A dust bin takes in air from below through a slot. When the fan stops, nothing may fall back through it, so the slot needs a valve that works by itself.

Datum is the slot's front edge. The slot is 9.3 front to back and 50.3 wide, and it ends in a flat level face of clear plastic. That face is 1.6 wide behind the slot and at both ends, and 5.6 wide in front, up to the bin's wall. Above it there's free room.

The fan can spare about 100 Pa to open the valve. Hair, grit and crumbs pass through, so nothing should stand in the way when it's open. The owner may rinse the bin. We need 60,000 a year, and the piece should cost next to nothing.

With only 100 Pa to open it, the valve has to be very light and limp, so it is a piece of PET film, 0.05 thick, that bends instead of turning on a hinge. Water doesn't harm it, and a steel-rule die cuts it from the roll.

The film is 16 x 53 with corners of 1. It laps the slot by 1.3 behind and at both ends, within the 1.6 of land. In front, its last 3.5 are glued down, starting 1.8 from the slot, so the glue stays clear of the opening.

That leaves 12.5 free to bend. Under 100 Pa over its whole length the edge would rise by p L⁴ / 8 E I = 0.0001 x 12.5⁴ / (8 x 0.042) = 7 mm. But the land shields its margins: the air pushes only from 1.8 to 11.2 behind the glue, and on 50.3 of the 53, which leaves about 5 mm. Film of 0.1 would be eight times as stiff and rise less than 1 mm, which would catch crumbs.

The part in CadQuery (millimetres):

```python
"""Flap. X points forward, and the slot's front edge lies at X = 20.2; Z = 0 is the face that the film lies on."""

import cadquery as cq

NOZZLE_X0 = 11
THROAT_Y = 25
BIN_X1 = 28
CHIMNEY_X0 = NOZZLE_X0 - 0.5
CHIMNEY_Y = THROAT_Y + 0.5

FLAP = 0.05  # 100 Pa of the fan's 600 lift its edge by 5


def make_flap():
    x0, x1 = CHIMNEY_X0 - 1, BIN_X1 - 2.5
    return (
        cq.Workplane("XY")
        .center((x0 + x1) / 2, 0)
        .rect(x1 - x0, 2 * (CHIMNEY_Y + 1))
        .extrude(FLAP)
        .edges("|Z")
        .fillet(1)
    )


result = make_flap()
```
